Wanted: the toothed wheel that drives a rubber track with steel cores.

The track's pitch is 60 mm, measured 10 mm outside its inner face. Between the cores it has pockets 28 mm long, 20 wide and 13 deep. Its inner face should run on a circle of about 114 mm radius. The teeth push directly on the steel cores, with grit and water between them.

The wheel sits on a hub with a 69.9 mm spigot, against a flange with six M10 threads on a 94 mm circle. The spigot is 32.5 mm long and must stick out beyond the wheel.

Peak torque is 600 N m either way, so the pull reaches 4.8 kN. Assume that one tooth may carry all of it. The robot has two of these wheels; we build 120 robots a year.

Thirteen teeth fit the track: 13 × 60 = 780 mm, the circumference at 124 mm radius, which is the 114 mm rim plus the 10 mm to the pitch line.

The form is flat, so I cut it by laser from 15 mm plate, which has 2.5 mm of side play in the pockets. C45 can be hardened, and the teeth are induction hardened because gritty steel cores would wear soft flanks.

Each tooth is 12 mm high, 1 mm less than the pocket's depth. It tapers from 24 mm at the rim to 12 at the tip, so it enters freely. With 4.8 kN right at the tip, the root sees 6 × 4,840 × 12 / (15 × 24²) = 40 MPa. A 2 mm root radius softens the corner, and 3 mm at the tips keeps them from catching.

The bore is finished to 70 mm for the spigot, with six 11 mm holes for the screws. Six 36 mm holes further out save weight and leave 48 mm of web between neighbours.

CAD program (FreeCAD, mm):

```python
"""Sprocket."""

import math
import FreeCAD as App
import Part
from FreeCAD import Vector

CLEAR = {3: 3.4, 4: 4.5, 5: 5.5, 6: 6.6, 8: 9, 10: 11, 12: 13.5, 16: 17.5}  # ISO 273 clearance holes
SPROCKET_R = 114
SPROCKET_TEETH = 13
SPROCKET_T = 15
TOOTH_H = 12
TOOTH_ROOT_R = 2  # the hardened teeth are rounded at the root
SPROCKET_PILOT = 70
SPROCKET_PCD = 94


def polar(radius, degrees):
    return radius * math.cos(math.radians(degrees)), radius * math.sin(math.radians(degrees))


def circle_of(diameter, count, start=0):
    return [polar(diameter / 2, start + 360 * k / count) for k in range(count)]


def drill(points, diameter, depth):
    """Cutters for holes from the bottom face up."""
    return [Part.makeCylinder(diameter / 2, depth, Vector(x, y, 0)) for x, y in points]


def upright_edges(shape, distance):
    """Edges along the thickness whose distance from the axis is given."""
    return [e for e in shape.Edges
            if abs(e.CenterOfMass.z - SPROCKET_T / 2) < 1e-4
            and abs(math.hypot(e.CenterOfMass.x, e.CenterOfMass.y) - distance) < 1e-4]


corners = [(SPROCKET_R - 4, -14), (SPROCKET_R + TOOTH_H, -6), (SPROCKET_R + TOOTH_H, 6), (SPROCKET_R - 4, 14)]
profile = Part.makePolygon([Vector(x, y, 0) for x, y in corners + corners[:1]])
tooth = Part.Face(profile).extrude(Vector(0, 0, SPROCKET_T))
tooth = tooth.makeFillet(3, upright_edges(tooth, math.hypot(SPROCKET_R + TOOTH_H, 6)))
teeth = [tooth.rotated(Vector(0, 0, 0), Vector(0, 0, 1), 360 * k / SPROCKET_TEETH) for k in range(SPROCKET_TEETH)]

wheel = Part.makeCylinder(SPROCKET_R, SPROCKET_T).multiFuse(teeth).removeSplitter()
wheel = wheel.makeFillet(TOOTH_ROOT_R, upright_edges(wheel, SPROCKET_R))

holes = drill([(0, 0)], SPROCKET_PILOT, SPROCKET_T)
holes += drill(circle_of(SPROCKET_PCD, 6), CLEAR[10], SPROCKET_T)
holes += drill(circle_of(168, 6, 30), 36, SPROCKET_T)
wheel = wheel.cut(Part.makeCompound(holes))

result = wheel
Part.show(result)
```
